Eighteen thin wires, up to 1.3 mm thick, run down the front of a small fighting robot's waist servo, and this part keeps them in place and shields them when the robot falls on its face. Taking the bow axis as datum (y back, z up), the servo's front is at y −9.5, the bracket that carries the guard has inner faces at x ±13.2 with an M2 screw through each at y −12.6, z 19.5, and the wires lie within 9 mm of the middle; they must be free to bow forward above z 20 as the trunk twists and below z −1 as it bows. Two are needed a year, for dry indoor use, and the guard moves with the bracket.

The wires need a covered channel with free ends, so the guard is a shallow folded shield. It is 1 mm 5052-H32, laser cut and bent, which needs no tool of its own.

The face stands 7.5 mm in front of the servo, room for two rows of wires. It is 26 mm wide over its two ears, so it slips between the bracket's walls with 0.2 mm on each side. Each ear holds a clinch nut, because 1 mm sheet is too thin for a useful M2 thread. The screws then go in from outside.

The face ends straight across, at z 19.5 at the top and z −1 at the bottom. There all the wires can swing forward without being bent over a high edge. Cuts in the middle alone, 9 and 8 mm wide at their floors, would miss the outer ones: at x ±9 a face from z −5.5 to z 24 would stand 4 mm too high and 4.5 mm too low. The bends end with the face at z 19.5, while the ears reach z 24 round their nuts. The ears start at z 10.5, which makes the bends 9 mm long, and the side cuts end 1 mm below them, at z 9.5. Seven narrow slots cross the face, and its sides are cut in between the ears and the lower part.

The model, in OpenSCAD:

```openscad
// Waist guard.

$fn = 96;
eps = 0.01;

T = 1;
BEND_R = 1;  // one thickness
BO = T + BEND_R;  // from a wall's outer face to the start of a bend
CLINCH_D = 3.6;

LEG_WIDTH = 19;
WAIST_STACK = 13;  // half of servo and spacers, and of the guard
// the wires swing forward above and below the face
WAIST_GUARD_Y = -17;
WAIST_GUARD_Z = [-1, 19.5];
WAIST_GUARD_SCREW = [-12.6, 19.5];
// slots, pitch, middle
LADDER = [7, 2.3, 9];
LADDER_SLOT = [9.5, 1.1];

wall = WAIST_STACK;
low = WAIST_GUARD_Z[0];
high = WAIST_GUARD_Z[1];
fold = WAIST_GUARD_Y + BEND_R;
mid = LADDER[2];
edge = wall - BO;
bends = [10.5, high];
top = WAIST_GUARD_SCREW[1] + 4.5;  // the ears rise past their bends, round the nuts

corner_r = 0.8;
notch_x = 7.8;
notch_z = [mid - 4.5, bends[0] - 1];
notch_r = 2;

module slot(length, width) {
    hull()
        for (s = [-1, 1])
            translate([s * (length - width) / 2, 0])
                circle(d = width);
}

// The face's outline (x, z), without its notches
module blank() {
    hull() {
        for (s = [-1, 1])
            translate([s * (edge - corner_r), low + corner_r])
                circle(corner_r);
        translate([-edge, low + corner_r])
            square([2 * edge, high - low - corner_r]);
    }
}

// Notch in the right side, open at the edge
module notch() {
    hull() {
        for (z = [notch_z[0] + notch_r, notch_z[1] - notch_r])
            translate([notch_x + notch_r, z])
                circle(notch_r);
        translate([notch_x + notch_r, notch_z[0]])
            square([edge + eps - notch_x - notch_r, notch_z[1] - notch_z[0]]);
    }
}

module face() {
    translate([0, WAIST_GUARD_Y, 0])
        rotate([90, 0, 0])
            linear_extrude(T)
                difference() {
                    blank();
                    notch();
                    mirror([1, 0]) notch();
                    for (i = [0 : LADDER[0] - 1])
                        translate([0, mid + (i - (LADDER[0] - 1) / 2) * LADDER[1]])
                            slot(LADDER_SLOT[0], LADDER_SLOT[1]);
                }
}

module ear() {
    translate([wall - T, 0, 0])
        rotate([90, 0, 90])
            linear_extrude(T)
                difference() {
                    translate([fold, bends[0]])
                        square([-LEG_WIDTH / 2 - 0.3 - fold, top - bends[0]]);
                    translate(WAIST_GUARD_SCREW)
                        circle(d = CLINCH_D);
                }
}

// The bend between the face and the right ear
module bend() {
    translate([edge, fold, bends[0]])
        linear_extrude(bends[1] - bends[0])
            intersection() {
                difference() {
                    circle(BO);
                    circle(BEND_R);
                }
                translate([0, -BO - 1])
                    square(BO + 1);
            }
}

union() {
    face();
    for (m = [0, 1])
        mirror([m, 0, 0]) {
            ear();
            bend();
        }
}
```
